The hand lever and the motor both work our closing crank through this arm, which is fixed to the 20 mm lever shaft. Angles run anticlockwise from the right, seen from the front, at the closed rest; depths run forward from the rear bearing's flange.

- Crank, 22 to 32 mm deep: a finger 24 mm wide points along 308°, and a heel of 11 mm radius sits at (−34.3, −64.5). The arm touches the finger at rest. Once the crank stands charged, 43° ahead, the arm turns back 31° before it touches the heel. It passes 180 N m.
- The crank's hub starts at 17 mm.
- Motor: an 18 mm roller, 23 to 33 mm deep, circles (38, −65.8) at 50 mm and swings the arm from 9° behind rest to 43° ahead.
- A 15.9 mm pillar at (−34.1, 43.1) stops the arm 9° behind rest.
- A cam turns close by, from 10 mm depth.

We make 2,000 a year.

The cam leaves under 10 mm of depth near the shaft, so the arm is a 9 mm blade, and its working features stand up from it to reach the crank and roller. Investment casting forms these in one piece. 42CrMo4 is then nitrided against wear.

A round lug of 20 mm at 70 mm radius just touches the finger and meets the heel after 31°. The finger pushes it with about 2.7 kN, 18 mm above the blade, which gives 60 MPa at its root.

The roller's centre moves between 105.6 and 126 mm from the shaft, so the slot runs from 105 to 127 mm. It is milled 18.1 mm wide between 6 mm walls and reaches 8.8 mm of the roller's length.

A short arm, 30 mm wide, meets the pillar 9° behind rest. The 36 mm hub is 16.4 mm high and stops 0.3 mm short of the crank's hub. An 8 mm cross hole takes a pin through the shaft, which carries the torque.

CAD program (OpenSCAD, mm):

```openscad
// Drive arm. Pinned to the lever shaft; its lug works between the crank's finger and heel, and the motor's roller runs in its slot.
// z points forward from the arm's rear face, which lies 0.3 mm in front of the rear bearing's flange.

$fn = 96;

END_PLAY = 0.3;
RUN = 0.05;
CAST_R = 1.5;
TANK_Y = 245;
BOSS_H = 17;
LEVER_THROW = 43;
CLOSING_PULL = 9;
SHAFT_D = 20;
PLATE_T = 6;
REAR_PLATE_Y = -TANK_Y - BOSS_H;
BAY_REAR = REAR_PLATE_Y - PLATE_T;
BUSH_FLANGE_T = 3;
ARM_T = 10;
ROLLER_R = 9;
CRANK_Y = -293;
CRANK_PIN_Y = -279.5;
CRANK_PIN_TURN = -47;
SPRING_ARM_ANGLE = 153;
SPRING_ARM_R = 15;
WHEEL_WAY = 300;
SLOT = [105, 127];
SLOT_ARM_R = 15;
FINGER_ANGLE = 308;
FINGER_R = 12;
DRIVE_Y = BAY_REAR - BUSH_FLANGE_T - END_PLAY;
DRIVE_T = 9;
DRIVE_LUG_D = 20;
DRIVE_LUG_R = 70;
STOP_ARM = 50;
DRIVE_LUG_ANGLE = FINGER_ANGLE - asin((FINGER_R + DRIVE_LUG_D / 2) / DRIVE_LUG_R);
DRIVE_LUG = polar(DRIVE_LUG_ANGLE, DRIVE_LUG_R);
CRANK_BUSH = [23, SHAFT_D, 15];  // ISO 3547
SLOT_ANGLE = WHEEL_WAY - (LEVER_THROW - CLOSING_PULL) / 2;
CRANK_HUB_D = 36;

top = DRIVE_Y - CRANK_Y + ARM_T;
eps = 0.01;

// The point r along a ray.
function polar(angle, r) = [r * cos(angle), r * sin(angle)];

// The tangent outline round [x, y, radius] eyes.
module web(eyes) {
    hull()
        for (eye = eyes)
            translate([eye[0], eye[1]]) circle(eye[2]);
}

module blade() {
    slot_end = polar(SLOT_ANGLE, SLOT[1]);
    stop_end = polar(SPRING_ARM_ANGLE + CLOSING_PULL, STOP_ARM + 2);

    // inside corners rounded
    offset(r = -3) offset(delta = 3) {
        web([
            [0, 0, CRANK_HUB_D / 2 + 2],
            [slot_end[0], slot_end[1], SLOT_ARM_R + 2],
            [DRIVE_LUG[0], DRIVE_LUG[1], DRIVE_LUG_D / 2 + 4]
        ]);
        web([
            [0, 0, SPRING_ARM_R],
            [stop_end[0], stop_end[1], SPRING_ARM_R]
        ]);
    }
}

// Half the section of a boss, with the fillet where it stands on the blade.
module boss_section(r, h) {
    polygon(concat(
        [[0, 0], [r + CAST_R, 0]],
        [for (a = [270:-7.5:180])
            [r + CAST_R + CAST_R * cos(a), DRIVE_T + CAST_R + CAST_R * sin(a)]],
        [[r, h], [0, h]]
    ));
}

module boss(d, h) {
    rotate_extrude() boss_section(d / 2, h);
}

module slot_boss() {
    rotate([0, 0, SLOT_ANGLE]) {
        for (r = SLOT)
            translate([r, 0, 0]) boss(2 * SLOT_ARM_R, top);
        translate([SLOT[0], 0, 0])
            rotate([90, 0, 90])
                linear_extrude(SLOT[1] - SLOT[0]) {
                    boss_section(SLOT_ARM_R, top);
                    mirror([1, 0]) boss_section(SLOT_ARM_R, top);
                }
    }
}

difference() {
    union() {
        linear_extrude(DRIVE_T) blade();
        boss(CRANK_HUB_D, top - CRANK_BUSH[2] - END_PLAY);
        translate(DRIVE_LUG) boss(DRIVE_LUG_D, top);
        slot_boss();
    }

    // roller slot
    rotate([0, 0, SLOT_ANGLE])
        translate([0, 0, -eps])
            linear_extrude(top + 2 * eps)
                web([for (r = SLOT) [r, 0, ROLLER_R + RUN]]);

    // shaft
    translate([0, 0, -eps])
        cylinder(d = SHAFT_D, h = top + 2 * eps);

    // cross pin
    translate([0, 0, DRIVE_Y - CRANK_PIN_Y])
        rotate([0, 0, CRANK_PIN_TURN])
            rotate([90, 0, 0])
                cylinder(d = 8, h = 2 * 26, center = true);
}
```
